A drone's rear rotor arm plugs into this socket, which runs out of the wing's rear into the airstream. All distances run forward from its mouth. The arm's end is 31.7 mm across and enters 79.4 mm. A 6 mm spring button locks it from above at 22 mm. A connector holder, 10 mm long, ends at 90 mm and is fixed from below by a 2.2 mm tapping screw at 85 mm. Its solder cups are 16 mm across and stand out 3 mm further, and three motor wires run on from them. The socket sits on a tube 20.637 mm across, with a 16.6 mm bore, whose end lies at 113 mm. The rotor lifts with up to 85 N, 160 mm behind the mouth. Annual quantity: 240.

The socket steps from a wide bore for the arm to a narrow seat for the tube, under a rounded nose. That is a turned shape, and no stock tube gives it, so I turn it from 6061-T6 bar.

The bore is 31.8 mm, 0.1 mm over the arm, and 90 mm deep. Its mouth is chamfered 0.5 mm inside to guide the arm, and 0.4 mm outside for the hand. With a 34.925 mm outside the wall is 1.56 mm. At the bottom of the bore, 85 N x 250 mm gives 21 N m and about 16 MPa.

A 27 mm well, 22 mm deep, follows. Its step stops the holder, and the wires gather there before entering the tube. The seat beyond is 21 mm across and 47 mm long, to be glued. The nose tapers in one arc to 23.4 mm for the airflow. A 6.1 mm hole takes the button and a 2.3 mm hole the screw.

The part in CadQuery (millimetres):

```python
"""Rear socket. Along z, forward from its mouth; -x is up."""

import math
import cadquery as cq

REAR_ROTOR_X = 705
ARM_MOUTH = 160
ARM_BUTTON = 182
ARM_END = 240
SOCKET_D = 34.925
SOCKET_BORE = 31.8
SOCKET_EDGE = 0.4  # chamfer round the mouth, where the hand pushes the arm in
ARM_PLUG = 10
BUTTON_HOLE = 6.1
HOLDER_SCREW_HOLE = 2.3
REAR_SOCKET_LENGTH, REAR_SOCKET_NOSE, SOCKET_DEPTH = 159, 23.4, ARM_END - ARM_MOUTH + ARM_PLUG
BULLET_R = (REAR_SOCKET_LENGTH - SOCKET_DEPTH) ** 2 / (SOCKET_D - REAR_SOCKET_NOSE) + (SOCKET_D - REAR_SOCKET_NOSE) / 4
TANG_SEAT = 21
REAR_SOCKET_WELL = (27, 22)


def rear_socket_radius(x):
    """The bullet nose of a rear socket is one arc. Here x runs aft along the aircraft, and the mouth lies at x = 545."""
    ahead = max(REAR_ROTOR_X - ARM_MOUTH - SOCKET_DEPTH - x, 0)
    return SOCKET_D / 2 - BULLET_R + math.sqrt(BULLET_R ** 2 - ahead ** 2)


SOCKET_HOLES = [(ARM_BUTTON - ARM_MOUTH, 180, BUTTON_HOLE), (SOCKET_DEPTH - ARM_PLUG / 2, 0, HOLDER_SCREW_HOLE)]

r, bore, tang, mouth = SOCKET_D / 2, SOCKET_BORE / 2, TANG_SEAT / 2, REAR_ROTOR_X - ARM_MOUTH
middle, well, floor = (SOCKET_DEPTH + REAR_SOCKET_LENGTH) / 2, REAR_SOCKET_WELL[0] / 2, SOCKET_DEPTH + REAR_SOCKET_WELL[1]
socket = (
    cq.Workplane("XZ")
    .moveTo(r, SOCKET_DEPTH)
    .threePointArc((rear_socket_radius(mouth - middle), middle), (REAR_SOCKET_NOSE / 2, REAR_SOCKET_LENGTH))
    .lineTo(tang, REAR_SOCKET_LENGTH)
    .lineTo(tang, floor)
    .lineTo(well, floor)
    .lineTo(well, SOCKET_DEPTH)
    .lineTo(bore, SOCKET_DEPTH)
    .lineTo(bore, 0.5)
    .lineTo(bore + 0.5, 0)
    .lineTo(r - SOCKET_EDGE, 0)
    .lineTo(r, SOCKET_EDGE)
    .close()
    .revolve(360, (0, 0, 0), (0, 1, 0))
)
for z, angle, d in SOCKET_HOLES:
    hole = cq.Workplane("YZ", origin=(r, 0, z)).circle(d / 2).extrude(-4)
    socket = socket.cut(hole.rotate((0, 0, 0), (0, 0, 1), angle))

result = socket
```
